- Shows three status lights through the top of a pool cleaner and keeps water off their circuit board.
- Datum: the faces of three bosses under the shell, z 0, at the middle lamp; z up.
- Shell bores: three at 16 mm pitch, 6.3 mm at the bottom, narrowing by 0.6° a side. The visible face lies at z 4.9 in the middle and z 4.5 at the outer lamps. The lights should stand proud of it by 1 to 3 mm.
- Two fixing bosses, 6 mm across with 2.4 mm pilots, end at z -8.7, 31 mm either side of the middle.
- Board: 48 x 12 x 1.6 mm, corners R2.5, one LED under each bore. A 3.5 mm cable leaves downward, 8 mm off the middle.
- Water pressure 0.25 bar on all sides; sunlight and chlorine.
- Production: 30,000 a year.

Light must get out and water must not get in, so lenses and cup are one clear polycarbonate moulding with no joint on the lit side.

Each lens is 6.1 mm across at its foot and slips into its bore. It is 7 mm tall and stands about 2 mm proud. It is hollow, which keeps its walls near 1.2 mm and brings the LED's light up inside.

The board drops into the cup from below and lands on a ledge all round, in an unbroken bead of glue. This shuts off the air space over the LEDs and keeps the liquid resin out of it. Resin then fills the 6 mm behind the board. The roof over that space is 1.5 mm thick and spans 9.6 mm. At 0.025 MPa, 0.75 x 0.025 x (9.6 / 1.5)² is under 1 MPa.

Two ears, 2 mm thick with 3.2 mm holes, meet the fixing bosses. The whole piece draws straight from the mould.

CAD program (OpenSCAD, mm):

```openscad
// Lamp housing. Three lenses on a cup. The board shuts their room off on a ledge, and is potted from behind.
//
// x and y start at the middle lamp. z 0 is the pool floor, and the brief's datum lies at z 128.7.

$fn = 96;
eps = 1;  // cutters run past the faces they open

DRAFT = 1;  // outer walls
RIB_DRAFT = 0.6;  // ribs, bosses and bores
CLEAR_SMALL = 3.2;
LAMP_PITCH = 16;
LAMP_D = 6.2;
LAMP_SEAT = 128.5;
LAMP_BOARD = [48, 12, 1.6];
LAMP_BOARD_R = 2.5;
LENS_H = 7;
LAMP_WALL = 1.5;
LAMP_LEDGE = 1.2;
LAMP_PLAY = 0.15;
POT_RIM = 118;
LAMP_EAR_X = 31;
LAMP_EAR_T = 2;

LAMP_XS = [-LAMP_PITCH, 0, LAMP_PITCH];
LAMP_BOARD_Z = LAMP_SEAT - LAMP_WALL - LAMP_LEDGE - LAMP_BOARD[2];
LAMP_EARS = [-LAMP_EAR_X, LAMP_EAR_X];

ledge = LAMP_BOARD_Z + LAMP_BOARD[2];
roof = LAMP_SEAT - LAMP_WALL;
r = LAMP_D / 2 - 0.05;

// The rounded oblong, grown, at z0, drawn to z1. A positive draft narrows it on the way.
module prism(length, width, radius, z0, z1, draft = 0, grow = 0) {
    high = abs(z1 - z0);
    translate([0, 0, z0])
        mirror([0, 0, z1 < z0 ? 1 : 0])
            hull()
                for (a = [-1, 1], b = [-1, 1])
                    translate([a * (length / 2 - radius), b * (width / 2 - radius), 0])
                        cylinder(h = high, r1 = radius + grow, r2 = radius + grow - high * tan(draft));
}

module lamp_pocket(z0, z1, draft = 0, grow = 0) {
    prism(LAMP_BOARD[0], LAMP_BOARD[1], LAMP_BOARD_R, z0, z1, draft, grow);
}

// A tapered plug about Z, from r_low at z_low to r_high at z_high, its top edge rounded by radius.
module dome(r_low, z_low, r_high, z_high, radius) {
    lean = atan((r_low - r_high) / (z_high - z_low));
    arc_x = r_high - radius * (1 - sin(lean)) / cos(lean);
    arc_z = z_high - radius;
    steps = 24;
    rotate_extrude()
        polygon(concat(
            [[0, z_low], [r_low, z_low]],
            [for (k = [0 : steps])
                let (angle = lean + (90 - lean) * k / steps)
                [arc_x + radius * cos(angle), arc_z + radius * sin(angle)]],
            [[0, z_high]]
        ));
}

module lens() {
    dome(r, -0.5, r - 0.07, LENS_H, 2.8);
}

module hollow() {
    dome(1.9, -LAMP_WALL - 0.5, 1.75, LENS_H - 1.3, 1.6);
}

module housing() {
    difference() {
        union() {
            lamp_pocket(LAMP_SEAT, POT_RIM, -DRAFT, LAMP_WALL);
            prism(2 * LAMP_EAR_X + 8, 8, 3.5, POT_RIM, POT_RIM + LAMP_EAR_T);
            for (x = LAMP_XS)
                translate([x, 0, LAMP_SEAT]) lens();
        }
        lamp_pocket(ledge, POT_RIM - eps, -RIB_DRAFT, LAMP_PLAY);
        lamp_pocket(ledge - eps, roof, 0, -LAMP_LEDGE);
        for (x = LAMP_XS)
            translate([x, 0, LAMP_SEAT]) hollow();
        for (x = LAMP_EARS)
            translate([x, 0, POT_RIM - eps])
                cylinder(h = LAMP_EAR_T + 2 * eps, d = CLEAR_SMALL);
    }
}

housing();
```
